- Purpose: gives a mower's track beam a flat face, by which it bolts to the bracket that joins it to the frame.
- Datum: the beam's axis where it bends; x forward, z up. The beam is a 50 mm tube, level ahead of the datum and rising at 17° behind it, with a bend radius of 100 mm on the axis.
- The bracket's flange ends in a vertical face 12 mm outboard of the axis. The new piece lies outside that face.
- Four M10 bolts at (x, z) = (−5, 57), (49, 53), (135, 47) and (189, 43).
- The track's guide horns pass above, at about z 98 over the rear bolt and 84 over the front one.
- Worst load: the whole machine on this track's rollers, 3.8 kN up, acting 56 mm outboard of the axis.
- Mud and stones; 600 a year.

A plate standing on the tube's shoulder gives the bracket its flat face without flattening or drilling the beam. Cut by laser, its lower edge can follow the tube: straight along the level part, then curved to a radius of 78 mm, which is the tube's upper side at 12 mm off centre (100 − 22 mm). The weld then has an even gap through the bend.

The rollers' load acts 56 mm out and the plate's middle is at 17 mm, so it bends the plate with 3.8 kN × 39 mm = 148 N m. Along the bolt row 191 mm of plate is left between the holes. At 10 mm thick, that gives 47 MPa, and S355 leaves room for knocks.

The top edge falls toward the front with the bolts, about 22 mm above them, and so stays under the guide horns. The holes are 11 mm, so that the beam can be aligned before the bolts are tightened.

The part in CadQuery (millimetres):

```python
"""Beam plate. The brief's datum lies at x = -70, z = 115 here. The face on the bracket, here called the carrier, is y = 0, and the plate grows outboard, toward -y."""

import math
import cadquery as cq
from cadquery.selectors import NearestToPointSelector


def sin(degrees):
    return math.sin(math.radians(degrees))


def cos(degrees):
    return math.cos(math.radians(degrees))


CLEAR = {3: 3.2, 5: 5.5, 6: 6.6, 8: 9, 10: 11, 12: 13, 16: 17}  # clearance holes
TRACK_Y = 540
CARCASS = 14
LUG_H = 12
TREAD = CARCASS + LUG_H
IDLER_R = 89
IDLER_Z = IDLER_R + TREAD
BEAM_D = 50
BEAM_KINK = -70
BEAM_RISE = 17
BEAM_PLATE_Y = 552
BEAM_PLATE_T = 10
CARRIER_AT = (22, 165)
CARRIER_TILT = 4
CARRIER_HALF = 115
CARRIER_BOLTS = (-97, -43, 43, 97)


def on_carrier(u, w):
    """(x, z) of a point u along and w above the carrier's lower row of bolts, which falls with the track."""
    return (CARRIER_AT[0] + u * cos(CARRIER_TILT) + w * sin(CARRIER_TILT), CARRIER_AT[1] - u * sin(CARRIER_TILT) + w * cos(CARRIER_TILT))


def corner(x, z):
    """Selects the edge through the plate's thickness at (x, z)."""
    return NearestToPointSelector((x, -BEAM_PLATE_T / 2, z))


def make_beam_plate():
    off = BEAM_PLATE_Y - TRACK_Y
    seat = IDLER_Z + math.sqrt((BEAM_D / 2) ** 2 - off**2) + 0.05
    rear, front = on_carrier(-CARRIER_HALF - 2, 22), on_carrier(CARRIER_HALF + 4, 22)
    kink = (BEAM_KINK + 3.4, seat)
    rise = (kink[0] - rear[0]) * math.tan(math.radians(BEAM_RISE))
    return (
        cq.Workplane("XZ")
        .polyline([(rear[0], seat + rise), kink, (front[0], seat), front, rear])
        .close()
        .pushPoints([on_carrier(u, 0) for u in CARRIER_BOLTS])
        .circle(CLEAR[10] / 2)
        .extrude(BEAM_PLATE_T)
        .edges("|Y")
        .edges(corner(*kink))
        .fillet(78)
        .edges("|Y")
        .edges(corner(*front) + corner(*rear))
        .fillet(5)
    )


result = make_beam_plate()
```
